- Inside a mask aligner's lamp house, a mirror at 45° sends ultraviolet light forward and lets the heat pass down to a heat sink. This part holds that mirror.
- Datum: the point where the light turns, 310 mm below the lamp's arc.
- Mirror: fused silica, 60 x 60 x 3 mm, 24 g, centred on the datum, facing up and forward. The light is about 32 mm wide here.
- Two spring clips of 0.3 mm sheet hold the glass at its upper and lower edges. They reach 13 mm beyond it, and need it 0.2 mm proud. One M3 screw holds each, 8 mm beyond the glass.
- Lamp house: 124 mm wide inside, with 8 mm walls that can be drilled from outside.
- Room: the base plate is 43 mm below the datum. The heat sink's top is 37 mm below it, and runs from 20 mm in front of the datum to 30 mm behind; a cooling pipe stands 40 mm behind it.
- Heat: a 500 W lamp shines on it; air is drawn past.
- 50 a year.

Heat has to go through this frame, and the glass must not be squeezed when the frame gets hot.

I mill it from 6061 plate, 123.8 x 92 x 8 mm, and anodise it. It spans the lamp house from wall to wall, so two M3 screws through each wall set its angle, without brackets in the light. The walls are 124 mm apart, and a frame of that full width would have no play and could jam on its way in. At 123.8 mm it has 0.1 mm on each side, which the screws take up.

A window of 52 x 52 mm behind the mirror lets the heat fall on the heat sink. It leaves a ledge of 4.2 mm around the glass. The recess is 2.8 mm deep, so the 3 mm glass stands 0.2 mm proud for the clips. It has 0.2 mm of play on each side. Aluminium grows more than silica when heated, so the play only increases. Round reliefs of 7 mm keep the glass's corners free.

The 92 mm length gives the clips 3 mm to spare at each end. Tilted at 45°, the frame reaches 38.2 mm back and passes the cooling pipe by 1.8 mm.

The model, in CadQuery:

```python
"""Cold frame, drawn flat: the origin is the datum, z points out of the mirror's face, and y up its slope to the rear."""

import cadquery as cq

SIDES = (-1, 1)
PITCH = {3: 0.5}

MIRROR_ROOM = 0.2
CLIP_PRELOAD = 0.2
CLIP_SCREW = 3
COLD_MIRROR, COLD_FRAME = (60, 60, 3), (123.8, 92, 8)  # the frame has 0.1 of play to each wall
COLD_CLIPS = [(0, -38), (0, 38)]
COLD_FRAME_SCREWS = {"d": 3, "length": 10, "grip": 5, "points": [(-25, 0), (25, 0)]}


def tap(part, side):
    """Tapped holes in one end: the thread runs two pitches past the tip and the drill two further."""
    d, points = COLD_FRAME_SCREWS["d"], COLD_FRAME_SCREWS["points"]
    pitch = PITCH[d]
    depth = COLD_FRAME_SCREWS["length"] - COLD_FRAME_SCREWS["grip"] + 2 * pitch
    end = cq.Plane.named("YZ", origin=(side * COLD_FRAME[0] / 2, 0, -COLD_FRAME[2] / 2))
    thread = cq.Workplane(end).pushPoints(points).circle(d / 2).extrude(-side * depth)
    drill = cq.Workplane(end).pushPoints(points).circle((d - pitch) / 2).extrude(-side * (depth + 2 * pitch))
    return part.cut(thread).cut(drill)


part = cq.Workplane("XY").rect(COLD_FRAME[0], COLD_FRAME[1]).extrude(-COLD_FRAME[2])

# mirror seat
x, y = COLD_MIRROR[0] + 2 * MIRROR_ROOM, COLD_MIRROR[1] + 2 * MIRROR_ROOM
seat_depth = COLD_MIRROR[2] - CLIP_PRELOAD
part = part.cut(cq.Workplane("XY").rect(x, y).extrude(-seat_depth))
part = part.cut(cq.Workplane("XY").rarray(x, y, 2, 2).circle(7 / 2).extrude(-seat_depth))

# window
part = part.cut(cq.Workplane("XY").rect(52, 52).extrude(-COLD_FRAME[2]).edges("|Z").fillet(5))

# clip screws
part = part.cut(cq.Workplane("XY").pushPoints(COLD_CLIPS).circle(CLIP_SCREW / 2).extrude(-COLD_FRAME[2]))

# frame screws
for side in SIDES:
    part = tap(part, side)

result = part
```
